For runs without vacuum, a reactor's ISO-K 160 lid has to be pressed onto its O-ring by four pairs of claws, and we need the lower half of the pair, 80 a year. Both flanges are 180 mm across and have a claw groove in their backs, from 165 to 175 mm diameter and 2 mm deep; with the joint shut, the groove floors are 23.9 mm apart. The upper half brings a plated steel M10 x 40 bolt, 98 mm from the flange's axis, which ends 3.5 mm beyond the lower groove's floor and is tightened to 10 N m with one spanner. Together the four pairs must press at least as hard as the vacuum does, 2 kN, in a dry laboratory where they are used again and again.

One spanner has to be enough, so this half is its own nut: an M10 thread runs through 19 mm of it, and the bolt fills 11.5 mm. It is milled from 304 bar, which does not rust and stands repeated tightening.

A 3.5 mm wide tooth enters the groove. It is 2.5 mm high, so it bears on the groove's floor and clears the flange's outer land by 0.5 mm. Behind the bolt a 5 mm thick heel reaches 11.95 mm past the tooth's face, half the joint's 23.9 mm. The two heels therefore meet as the joint shuts, and the bolt is pulled without being bent.

Ten newton metres give about 10 / (0.2 x 0.01) = 5 kN in the bolt. The lever leaves 5 x 8.5 / 21.75 = 1.95 kN at each tooth, well over the 0.5 kN needed. Across the bolt hole, 1.95 kN x 13.25 mm on 481 mm³ is 54 MPa.

CAD program (CadQuery, mm):

```python
"""Tapped claw, drawn upside down: its back points to +z, and its tooth bears at z = 0. The bolt's axis is z; the flange's axis lies 98 mm toward -x."""

import cadquery as cq

LIP_EDGE, EDGE = 0.3, 1
WEB = 3.9
ISO_D = 180
ISO_T = 12
CLAW_IN = 165
CLAW_DEPTH = 2
CLAW_BOLT = dict(d=10, circle=196)  # ISO 4017
CLAW_W, CLAW_BACK, CLAW_SKIRT, CLAW_BEVEL = 18, 11, 8, 4
CLAW_PLAY, CLAW_TOOTH = 0.5, 3.5
HEEL_FROM, HEEL_TO = 6, 11
CLAW_HEEL = ISO_T + WEB / 2 - CLAW_DEPTH
CLAW_NOSE = (CLAW_BOLT["circle"] - CLAW_IN) / 2 - CLAW_PLAY
CLAW_CHEEK = (CLAW_BOLT["circle"] - ISO_D) / 2 - CLAW_PLAY
CLAW_THROAT = CLAW_DEPTH + CLAW_PLAY

hole = CLAW_BOLT["d"]

underside = (
    cq.Workplane("XZ")
    .polyline(
        [
            (-2 * CLAW_NOSE, 0),
            (CLAW_TOOTH - CLAW_NOSE, 0),
            (CLAW_TOOTH - CLAW_NOSE, CLAW_THROAT),
            (-CLAW_CHEEK, CLAW_THROAT),
            (-CLAW_CHEEK, -CLAW_SKIRT),
            (HEEL_FROM, -CLAW_SKIRT),
            (HEEL_FROM, -2 * CLAW_HEEL),
            (-2 * CLAW_NOSE, -2 * CLAW_HEEL),
        ]
    )
    .close()
    .extrude(CLAW_W, both=True)
)
bevel = (
    cq.Workplane("XZ", origin=(-CLAW_NOSE, 0, CLAW_BACK))
    .polygon(4, 2 * CLAW_BEVEL)
    .extrude(CLAW_W, both=True)
)
bore = cq.Workplane("XY").circle(hole / 2).extrude(2 * CLAW_BACK, both=True)

result = (
    cq.Workplane("XY", origin=(-CLAW_NOSE, 0, -CLAW_HEEL))
    .box(CLAW_NOSE + HEEL_TO, CLAW_W, CLAW_HEEL + CLAW_BACK, centered=(False, True, False))
    .edges("|Z")
    .fillet(2 * EDGE)
    .faces(">Z")
    .edges()
    .chamfer(LIP_EDGE)
    .cut(underside)
    .cut(bevel)
    .cut(bore)
)
```
